- Closes the battery bay in the side of a walking robot, and keeps the pack from sliding out.
- Datum: middle of the body's outer face at the lower deck; x along the face, y inward, z up. The decks are 58 mm apart.
- It rests on two pillars whose faces lie at y = 3, with M3 threads at x = ±52, z = 29.
- The pack weighs 0.72 kg. Its end face is at y = 38.6, 60 mm wide about x = 9, from z = 2 to 38.
- A foam pad, 50 x 14 x 8 mm, presses on that face and should be squeezed to 5.6 mm, so that the pack can swell.
- The pack's leads leave the same face near x = 0, above z = 22.
- It is opened for every charge, with one hand tool. Three are needed a year.

The door has to reach 33 mm inward to press the foam: 38.6 to the pack, less 5.6 of squeezed pad. A solid block would waste material, so a hollow stirrup with 3 mm walls does it. Cover and stirrup print as one piece in PA12, lying on the outer face.

The stirrup is 50 x 14 mm, like the pad, and centred on the pack at x = 9. It sits low, from z = 5 to 19, so the leads pass about 3 mm above it. Even with the robot stood on its side, the pack pushes with only 7 N.

The cover is 3 mm thick, which brings it flush with the body. It is 112 mm long, so that it laps 12 mm over each pillar, and 57.4 mm high, which leaves 0.3 mm at each deck. Two 3.4 mm holes take the M3 screws. The outer upright edges have 1 mm chamfers, and a 46 x 9 mm slot lies above the stirrup.

The model, in build123d:

```python
"""Battery door."""

from functools import cache
from math import cos, radians
from build123d import *

CLEAR_M3 = 3.4
HORN_SPAN = 58
BODY_ACROSS, HIP_R = 400, 182
CORNER_R = BODY_ACROSS / 2 - HIP_R
APOTHEM = HIP_R * cos(radians(30)) + CORNER_R
SIDE_L = 120
SIDE_T = 3
SIDE_PILLAR = 16
SIDE_SLOT, SIDE_SLOT_Z = (46, 9), 26
SIDE_SCREWS = [(x * (SIDE_L - SIDE_PILLAR) / 2, SIDE_PILLAR / 2) for x in (-1, 1)]
BATTERY_END = 137
BATTERY_Y = 9
CUSHION, CUSHION_Z = (50, 5.6, 14), 12  # foam of 8, squeezed; it leaves the pack room to swell
DOOR_L, DOOR_PLAY = 112, 0.3
DOOR_SCREWS = [(x, 0) for x, _ in SIDE_SCREWS]


@cache
def make_battery_door():
    """A cover on the holder's pillars; a stirrup on its back presses a cushion on the pack."""
    reach = APOTHEM - BATTERY_END - CUSHION[1]
    with BuildPart() as door:
        with Locations((0, SIDE_T / 2, HORN_SPAN / 2)):
            Box(DOOR_L, SIDE_T, HORN_SPAN - 2 * DOOR_PLAY)
        chamfer(door.edges().filter_by(Axis.Z).group_by(Axis.Y)[0], 1)
        with BuildSketch(Plane.XZ):
            with Locations((0, SIDE_SLOT_Z)):
                RectangleRounded(*SIDE_SLOT, 1.5)
            with Locations((0, HORN_SPAN / 2)), Locations(*DOOR_SCREWS):
                Circle(CLEAR_M3 / 2)
        extrude(amount=-SIDE_T, mode=Mode.SUBTRACT)
        with BuildSketch(Plane.XY.offset(CUSHION_Z)), Locations((BATTERY_Y, reach / 2)):
            Rectangle(CUSHION[0], reach)
            Rectangle(CUSHION[0] - 2 * SIDE_T, reach - 2 * SIDE_T, mode=Mode.SUBTRACT)
        extrude(amount=CUSHION[2] / 2, both=True)
    return door.part


result = make_battery_door()
```
